Two links of a robot arm are joined by sixteen radial countersunk screws. Something must cover the heads, keep splashes off them, and come off by hand for service.
- Seat: Ø147, with the screw heads 0.3 mm below its surface.
- On one side a shoulder of Ø149 bounds the seat.
- On the other side lies a loose plastic ring, 11.0 mm from the shoulder. It must be kept pressed against the link beyond it.
- The cover may stand up to 3 mm above the Ø149 shoulder.
- No tools or glue; it is refitted many times.
- It gets to its seat over the next joint of the arm, which is 583 mm round at its widest.
- Surroundings: dust, splashed water, some grease.
- 15,000 a year.

It has to stretch over a shoulder, grip by itself and stand grease, which suits a closed ring moulded in NBR.

The bore is moulded at 144.8 mm. On the Ø147 seat it is stretched by 1.5%, enough to hold it without glue and little enough to pull off by hand. To pass the Ø149 shoulder it stretches by 2.9%. It is stretched most on its way over the next joint: 583 mm round against the bore's 455 mm, or 28%, which NBR bears several times over.

The width is 11.3 mm in a room of 11.0 mm. The stretch over the seat narrows the rubber by nearly 0.1 mm; the other 0.2 mm makes it push sideways, and that keeps the plastic ring against the far link.

The section is 2.85 mm thick. Fitted, it stands about 1.9 mm above the shoulder, within the 3 mm allowed, and gives fingers something to grip. One outer edge has a 0.6 mm radius. The inside is plain, since the screw heads lie below the seat.

CAD program (build123d, mm):

```python
"""Large flat ring. Its side at z = 0 lies on the plastic ring, and the side with the rounded edge at the shoulder."""

import math
from dataclasses import dataclass
from functools import cache
from build123d import *

@dataclass(frozen=True)
class Seam:
    """A screwed connection: a sleeve over a spigot, radial countersunk screws, and two rings over their heads."""
    name: str
    outer: float
    spigot: float
    stop: float  # the shoulder that the sleeve stops on
    length: float
    screw: int
    screw_length: int
    count: int

    seat = property(lambda s: s.outer - 2)
    head = property(lambda s: s.seat / 2 - 0.3)
    bore = property(lambda s: 2 * math.floor(s.head - s.screw_length))
    ring_bore = property(lambda s: round(s.seat / (1 + RING_STRETCH), 1))


LARGE_SEAM = Seam("Large", 149, 139, 143.5, 12, 4, 12, 16)
SEAM_GAP, SLIDE_WIDTH, RING_PROUD, RING_STRETCH = 0.5, 1.5, 0.75, 0.015
SLIDE_LOAD = 0.3  # the flat ring is so much wider than its room, and presses the slide ring on the face across the gap


def broken(points):
    """A closed profile with its corners cut: a third number is a chamfer, or if negative a radius. Gives (r, z, radius of the arc that ends here)."""
    out = []
    for before, here, after in zip(points[-1:] + points[:-1], points, points[1:] + points[:1]):
        p, size = Vector(*here[:2]), here[2] if len(here) > 2 else 0
        if not size:
            out.append((p.X, p.Y, 0))
            continue
        back, on = (Vector(*before[:2]) - p).normalized(), (Vector(*after[:2]) - p).normalized()
        reach = size if size > 0 else -size / math.tan(math.radians(back.get_angle(on)) / 2)
        a, b = p + back * reach, p + on * reach
        out += [(a.X, a.Y, 0), (b.X, b.Y, 0 if size > 0 else math.copysign(size, back.cross(on).Z))]
    return out


def profile(points, plane=Plane.XZ):
    """The face that a revolve or an extrusion starts from."""
    corners = broken(list(points))
    with BuildSketch(plane) as sketch:
        with BuildLine():
            for a, b in zip(corners[-1:] + corners[:-1], corners):
                RadiusArc(a[:2], b[:2], b[2]) if b[2] else Line(a[:2], b[:2])
        make_face()
    return sketch.sketch


def flat_ring_width(s):
    return s.length + SEAM_GAP - SLIDE_WIDTH + SLIDE_LOAD


@cache
def make_flat_ring(s):
    inner, outer, width = s.ring_bore / 2, s.outer / 2 + RING_PROUD, flat_ring_width(s)  # drawn as moulded, not yet stretched over the seat
    with BuildPart() as band:
        revolve(profile([(inner, 0), (outer, 0), (outer, width, -0.6), (inner, width)]), Axis.Z)
    return band.part


result = make_flat_ring(LARGE_SEAM)
```
